- Front of a bench desiccator cabinet with two stacked chambers; two gasketed doors seal against it. 1,000 a year.
- Datum: the cabinet's centre plane (x, right positive) and the shell's bottom edge (z).
- Shell behind: 457 x 457 mm, 6 mm PVC walls, divider at z 225.5 to 231.5.
- Each gasket bears on one ridge at 0.14 N/mm, along x -229 and 223.5, and z 6 and 222 or 235 and 451. Its strip reaches 4 mm either side.
- Shelves 434 mm wide, centred, slide out between z 26 and 192, and between z 258 and 424.
- Left: a hinge post stands against the wall's outside; hinge leaves reach in to x -240.3 at the sealing face.
- Right: the catch post hooks behind the frame from x 228.5 to 230.5. Each latch pulls it forward with up to 96 N.
- Static-dissipative; wiped with water and alcohol, -20 to 60 °C.

The hinge-side ridge runs at x -229, just outside the shell's wall at -228.5, so the frame has to be wider than the shell. It stands out 10 mm on the left, which carries the whole gasket strip and stays almost 2 mm clear of the hinge leaves. On the right, 2 mm is enough for the catch post to hook behind.

I rout it in one piece from 6 mm PVC sheet with a dissipative coat. It cements to the PVC shell and takes alcohol, and no joint crosses a sealing line. Every ridge runs within 3.5 mm of a panel or post behind, so 6 mm hardly bends.

Each opening is 438 x 196 mm. The width gives a shelf 2 mm a side and still leaves 4.5 mm of flat inside the right-hand ridge. The other three sides have 10 mm. The R6 inside corners let the router cutter round. The rail between the openings is 33 mm high and covers the divider's edge.

The model, in build123d:

```python
"""Front frame, drawn lying on its back: the doors seal on the face at z = T.

Its height runs along y from the underside of the feet, so y here is the brief's z plus 3.
"""

from build123d import *

SIZE = 457
T = 6
HALF = SIZE / 2
FOOT_H = 3
BOTTOM, MID, TOP = FOOT_H, FOOT_H + HALF, FOOT_H + SIZE
OPENING_W, OPENING_H, OPENING_R = 438, 196, 6  # behind the gaskets
HINGE_LIP, CATCH_LIP = 10, 2  # the frame stands out past the walls, and both posts seat behind it
DOOR_Z = (MID + 114.5, MID - 114.5)


def span(x0, x1, y0, y1, r=0):
    """A rectangle between its limits."""
    with BuildSketch(mode=Mode.PRIVATE) as s, Locations(((x0 + x1) / 2, (y0 + y1) / 2)):
        RectangleRounded(abs(x1 - x0), abs(y1 - y0), r) if r else Rectangle(abs(x1 - x0), abs(y1 - y0))
    return s.sketch


with BuildPart() as p:
    with BuildSketch():
        add(span(-HALF - HINGE_LIP, HALF + CATCH_LIP, BOTTOM, TOP))
        with Locations([(0, z) for z in DOOR_Z]):
            RectangleRounded(OPENING_W, OPENING_H, OPENING_R, mode=Mode.SUBTRACT)
    extrude(amount=T)

result = p.part
```
